Links an air piston to a tooling plate. Datum: a shoulder facing the piston; positions ahead of it are with the slide retracted.

- Behind: a loose sleeve, 17 mm long, bore 6.5 mm, then the piston's 1/4-28 thread, of which 9.3 mm is free.
- Ahead: a nitrile U-cup for a 5/16 in rod at about 37 to 40 mm, then a bronze bushing, bore 8.08 mm, from 40.2 to 52.2 mm.
- A 5/16-24 jam nut, 4.8 mm thick, from 56.2 to 61 mm.
- The plate, 15.9 mm thick, starts at 61 mm and has a through thread, 5/16-24. The rod may not stand out of its front.
- Everything ahead of the shoulder must pass through seal and bushing at assembly.
- The rod must be turned from the front through the plate's hole, and held while the nut is locked.
- Stroke 25.4 mm, 300 mm/s, thrust 394 N; damp air; 1,200 a year.

Strength isn't the issue. The 1/4-28 tail has about 23.5 mm² of section, so even 394 N gives 17 MPa. Surface and access decide the shape.

I turn it from 303 stainless for the damp air and grind the running length to 7.92 mm for seal and bushing. No part ahead of the shoulder is larger than the 5/16 in thread, so it all passes the 8.08 mm bushing.

The tail is 25.8 mm long. After the 17 mm sleeve, 8.8 mm remains in the piston, and only the last 11 mm is threaded. The front ends at 73 mm, which puts 12 mm of thread in the plate and keeps the end below its face.

A 5/32 in hexagon socket in the front end takes a key through the plate. Two flats, 6.35 mm across, lie from 52.5 to 56 mm. That is just outside the bushing when retracted, so a thin spanner can hold the rod and the seal never runs over them.

CAD program (CadQuery, mm):

```python
"""Piston rod. z = 0 is the shoulder. The tail has a 1/4-28 UNF thread, the front end 5/16-24 UNF."""

from math import cos, radians, tan
import cadquery as cq

IN = 25.4
UNF_14 = (6.35, IN / 28, 5.5)  # 1/4-28 UNF
UNF_516 = (7.94, IN / 24, 6.9)  # 5/16-24 UNF
DRILL_SLOPE = tan(radians(59))  # of a 118 degree point
SOCKET_AF, SOCKET_L, SOCKET_PILOT, SOCKET_MOUTH_D = 5 / 32 * IN, 3, (4, 5), 4.9  # for a 5/32 in key, in the rod's front end
ROD_D, ROD_L, ROD_THREAD_L, ROD_CHAMFER = 7.92, 73, 0.75 * IN, 0.7
ROD_TAIL_L = 25.8
FLATS_AF, FLATS_FROM, FLATS_W = 0.25 * IN, 52.5, 3.5


def profile(*points, plane="XZ"):
    """Half the section of a round piece, from (diameter, z) corners."""
    return cq.Workplane(plane).polyline([(d / 2, z) for d, z in points]).close()


def socket_pilot(z):
    """A hexagon socket's pilot hole, with its lead-in and room for the broach's chips."""
    d, depth = SOCKET_PILOT
    return profile(
        (0, z),
        (SOCKET_MOUTH_D, z),
        (d, z - (SOCKET_MOUTH_D - d) / 2),
        (d, z - depth),
        (0, z - depth - d / 2 / DRILL_SLOPE),
    ).revolve(360, (0, 0, 0), (0, 1, 0))


def socket(z):
    return cq.Workplane("XY", origin=(0, 0, z)).polygon(6, SOCKET_AF / cos(radians(30))).extrude(-SOCKET_L)


thread = cq.Workplane("XY", origin=(0, 0, ROD_L)).circle(UNF_516[0] / 2).extrude(-(ROD_THREAD_L + 0.5))
tail = cq.Workplane("XY").circle(UNF_14[0] / 2).extrude(-ROD_TAIL_L)
flats = (
    cq.Workplane("XY", origin=(0, 0, FLATS_FROM))
    .rarray(1, FLATS_AF + ROD_D, 1, 2)
    .rect(ROD_D, ROD_D)
    .extrude(FLATS_W)
)

rod = (
    cq.Workplane("XY")
    .circle(ROD_D / 2)
    .extrude(ROD_L)
    .union(thread)
    .union(tail)
    .faces("<Z or >Z")
    .edges()
    .chamfer(ROD_CHAMFER)
    .cut(flats)
    # a straight key through the plate's hole turns the rod in
    .cut(socket_pilot(ROD_L))
    .cut(socket(ROD_L))
)

result = rod
```
